Job: the on/off button of a handheld transmitter, easy to find and large enough for a thumb that doesn't aim.

Interfaces, from the tip of the switch under its middle:
- switch tip 3.5 mm across, travel 0.25 mm, force 1.6 N;
- round way through the case, 15.4 mm in diameter, starting 1.4 mm up and narrowing by 0.6 degrees a side; its first 0.6 mm is a lead-in that opens to 16 mm;
- case face at 9.5 mm, sunk to 8.8 mm round the button.

The thumb may land near the rim, and the button must still go down without jamming. It is fitted from inside, stays captive, and leaves the switch unloaded at rest. 30,000 a year.

A thumb near the rim tilts the key, so guidance matters most. The 15 mm body has 0.2 mm of play a side and is guided over about 6.8 mm, which limits the tilt to roughly 3 degrees.

Solid, it would be a thick lump that sinks as it cools. I mould it in ABS as a cup with a 1.2 mm wall and a 1.2 mm roof. From the roof a 4.4 mm tube with a 2.4 mm bore comes down to rest on the switch tip.

The foot carries a flange of 16.8 mm diameter and 1 mm thickness, wider than the way, so the key can't leave the case. It stops 0.4 mm short of the case at rest, so nothing pushes on the switch. The key stands 1.2 mm above the face and has a 0.6 mm radius round its top.

CAD program (FreeCAD, mm):

```python
"""Power key. The switch tip, from which the brief measures, is at z = 4.5; z = 0 is where the case's two shells meet."""

import math
import FreeCAD as App
import Part
from FreeCAD import Vector

FINE_DRAFT = 0.6
POWER_KEY_D = 15
KEY_TOP = 15.2
KEY_WALL = 1
KEY_FLANGE = 0.9
KEY_TUBE_D = 4.4
KEY_BORE_D = 2.4
MAIN_TOP = -5
SWITCH_H = 9.5
KEY_FOOT = MAIN_TOP + SWITCH_H


def lean(height, angle):
    return height * math.tan(math.radians(angle))


diameter = POWER_KEY_D

deep = KEY_TOP - KEY_WALL - 0.2 - KEY_FOOT
slope = lean(deep, FINE_DRAFT)
foot = Vector(0, 0, KEY_FOOT)

key = Part.makeCone(diameter / 2, diameter / 2 - lean(KEY_TOP - KEY_FOOT, FINE_DRAFT), KEY_TOP - KEY_FOOT, foot)
key = key.fuse(Part.makeCylinder(diameter / 2 + KEY_FLANGE, KEY_WALL, foot)).removeSplitter()
key = key.cut(Part.makeCone(diameter / 2 - 1.2, diameter / 2 - 1.2 - slope, deep, foot))
key = key.fuse(Part.makeCone(KEY_TUBE_D / 2, KEY_TUBE_D / 2 + slope, deep, foot)).removeSplitter()
key = key.cut(Part.makeCone(KEY_BORE_D / 2, KEY_BORE_D / 2 - slope, deep, foot))

top_edges = [e for e in key.Edges if e.CenterOfMass.z > KEY_TOP - 0.01]
key = key.makeFillet(0.6, top_edges)

result = key
Part.show(result)
```
